- Leads up to 5 W from the power switches on a circuit board into an aluminium plate below.
- Height 0 is the plate's top. The board's underside is at 10 mm.
- A soft thermal pad goes between this part and the board: 2.5 mm thick when free, 3 W/m K, to be squeezed by about a fifth.
- The plate is 4 mm thick and has a 3.4 mm hole for an M3 x 10 screw from below. The screw must not reach the pad.
- Measured from the screw's axis, a turning magnet ring and a fixed spacer each come as near as 9 mm.
- 9,000 a year, in a closed, dry housing.

The pad should end up 2 mm thick, so the block is 10 − 2 = 8 mm high. It is a plain disc, drilled, tapped and parted off 6061 bar in one go.

The diameter is 16 mm. That is 1 mm short of the magnet ring and the spacer, and gives the pad as much area as the room allows.

Over about 194 mm² the squeezed pad costs 0.002 / (3 × 0.000194) = 3.4 K per watt, or 17 K at 5 W. The aluminium adds roughly 1 K, so a better conductor would gain nothing.

An M3 thread runs right through. The screw enters 10 − 4 = 6 mm and stops 2 mm below the pad.

CAD program (CadQuery, mm):

```python
"""Heat block."""

import cadquery as cq

HEAT_D = 16
HEAT_H = 8

inner = 1.5
outer = HEAT_D / 2
length = HEAT_H

sleeve = cq.Workplane("XY").circle(outer).circle(inner).extrude(length)

result = sleeve
```
